The wearer of a powered leg device stops it by slapping a mushroom button at the right hip, and this part holds that button on the flat front of a motor frame. The button needs a 16 mm hole in a 3 mm panel, faces upward, parallel to the frame's front, and has a contact block 20 mm square that reaches 34 mm below the panel's top face with its tabs; a lead leaves at the bottom through a grommet for a 12 mm hole, also in a 3 mm panel. The frame's face is 50 mm high, with two M3 threads 40 mm apart on a level line at mid-height; allow for a 100 N slap, indoor use and five pieces a year.

The frame's face can serve as the sixth wall, so the case is a box open toward it: 32 mm wide, 50 mm high and 32 mm deep. At five a year I print it in PA12 powder, which needs no mould and lets the side holes come out with the part.

All walls are 3 mm, because button and grommet both ask for that panel. The cavity is 26 mm wide and 29 mm deep, so the 20 mm contact block passes in from the open side. The button's hole is 16.2 mm. It and the 12 mm grommet hole share a line 14.5 mm from the frame. Inside, 13 mm remain between the contact tabs and the bottom wall for the wires to turn.

Two ears, 4 mm thick, carry the screws outside the cavity. A 100 N slap acts 14.5 mm off the face and tips the case about its lower edge, 25 mm below the screws: 100 × 14.5 ÷ 25 = 58 N, or 29 N a screw. The outer front edges are rounded to 4 mm.

The part in CadQuery (millimetres):

```python
"""Stop case. Open toward the frame's front wall at z = 0, which closes it."""

import cadquery as cq

CLEAR = {3: 3.4, 4: 4.5, 5: 5.5}
BOX_T = 3
STOP_HOLE = 16.2
STOP_CASE = (32, 50, 32)
STOP_EARS = 40
STOP_EAR = (9, 4)
STOP_GROMMET_HOLE = 12
UP = (True, True, False)

STOP_SEATS = [(0, end * STOP_CASE[1] / 2, (STOP_CASE[2] - BOX_T) / 2) for end in (1, -1)]  # the button's, and its lead's

wide, high, deep = STOP_CASE
ears = (
    cq.Workplane("XY")
    .slot2D(STOP_EARS + STOP_EAR[0], STOP_EAR[0])
    .pushPoints([(-STOP_EARS / 2, 0), (STOP_EARS / 2, 0)])
    .circle(CLEAR[3] / 2)
    .extrude(STOP_EAR[1])
)
case = (
    cq.Workplane("XY")
    .box(wide, high, deep, centered=UP)
    .edges("|Y and >Z")
    .fillet(BOX_T + 1)
    .union(ears)
    .cut(cq.Workplane("XY").box(wide - 2 * BOX_T, high - 2 * BOX_T, deep - BOX_T, centered=UP))
)
for seat, d, inward in zip(STOP_SEATS, (STOP_HOLE, STOP_GROMMET_HOLE), (BOX_T, -BOX_T)):
    case = case.cut(cq.Workplane("XZ", origin=seat).circle(d / 2).extrude(inward))

result = case
```
